In a ratchet tube bender, this pawl sits in the hand lever and pushes a toothed rack forward one notch per squeeze. Datum: axis of the lever's pivot pin.

- Guide: 12 mm bore in the lever, axis 0.5 mm ahead of the pin. The hardened 6 mm pin crosses the bore and may carry load; the lever's thin wall above it may not.
- Rack: 12 mm wide, underside 8 mm above the pin. Notches 1.4 mm deep at 2.5 mm pitch, driven faces raked 10°, backs sloping 40°.
- The bore swings from 22° back to 3° forward while driving; thrust 3 kN.
- On the return stroke the pawl must sink at least 1.1 mm and spring back.
- Spring: 6.3 mm outside, pushes with 3 N, bears 6.5 mm below the pin.
- It must stay captive and fit only one way round.
- Greased; 4,000 a year.

The thrust has to reach the pin, not the wall, so the pawl is a plunger with a slot across it. It is turned from 42CrMo4 to 11.8 mm, milled and hardened.

The slot is 6.1 mm wide and gives 1.6 mm of travel. Its lower end meets the pin and fixes the tip 9.05 mm up, 1.05 mm into the notch with the bore upright and short of the notch's sloping back. The slot lies 0.5 mm off centre, so a pawl turned round won't take the pin. The tail reaches 13 mm below the pin, where the bore's front wall steadies it with 3 × 9/13 = 2.1 kN.

The driving face runs parallel to the bore. Behind a 0.4 mm land the back falls at 45°, so the teeth push the pawl down on the return. A 1 mm radius eases the tooth's root, and a 7 mm seat in the tail holds the spring.

The model, in CadQuery:

```python
"""Drive pawl. The origin lies on the bore's axis, level with the pin, whose axis is thus at Y = 0.5; ahead is -Y.
BORE_Y is the bore's place from the pin; LEVER_PIN's second figure is the pin's height from the rack's axis."""

from math import radians, tan
import cadquery as cq

RACK = 12
PIN_D = 6
LEVER_PIN = (116, -14)
BORE_Y = -0.5
PAWL_D, PAWL_TAIL, PAWL_TRAVEL, PAWL_SLOT, PAWL_SLOPE = 11.8, -13, 1.6, 6.1, 45  # its slot bears on the lever pin and spares the hub
MESH, TIP_LAND = 1.05, 0.4  # the tip stops short of the tooth's slope
PAWL_SHOULDER, PAWL_ROOT_R, SEAT_D, SEAT_Z = (-3, 6.8), 1, 7, -6.5
PAWL_TIP = MESH - RACK / 2 - LEVER_PIN[1]
SLOT_PLAY = (PAWL_SLOT - PIN_D) / 2


def slope(angle):
    return tan(radians(angle))


face, (edge, shoulder) = -BORE_Y - TIP_LAND / 2, PAWL_SHOULDER

# back slope, land, driving face, shoulder and its bevel
pawl = (
    cq.Workplane("YZ")
    .moveTo(-PAWL_D, PAWL_TAIL)
    .lineTo(PAWL_D, PAWL_TAIL)
    .lineTo(PAWL_D, PAWL_TIP - (PAWL_D - face - TIP_LAND) * slope(PAWL_SLOPE))
    .lineTo(face + TIP_LAND, PAWL_TIP)
    .lineTo(face, PAWL_TIP)
    .lineTo(face, shoulder + PAWL_ROOT_R)
    .tangentArcPoint((-PAWL_ROOT_R, -PAWL_ROOT_R), relative=True)
    .lineTo(edge, shoulder)
    .lineTo(-PAWL_D, shoulder - (PAWL_D + edge) * slope(PAWL_SLOPE))
    .close()
    .extrude(PAWL_D, both=True)
)
pawl = pawl.intersect(cq.Workplane("XY").circle(PAWL_D / 2).extrude(20, both=True))

slot = (
    cq.Workplane("YZ")
    .center(-BORE_Y, PAWL_TRAVEL / 2)
    .slot2D(PAWL_TRAVEL - 2 * SLOT_PLAY + PAWL_SLOT, PAWL_SLOT, 90)
    .extrude(PAWL_D, both=True)
)
seat = (
    cq.Workplane("XY")
    .workplane(offset=PAWL_TAIL)
    .circle(SEAT_D / 2)
    .extrude(SEAT_Z - PAWL_TAIL)
)

result = pawl.cut(slot).cut(seat)
```
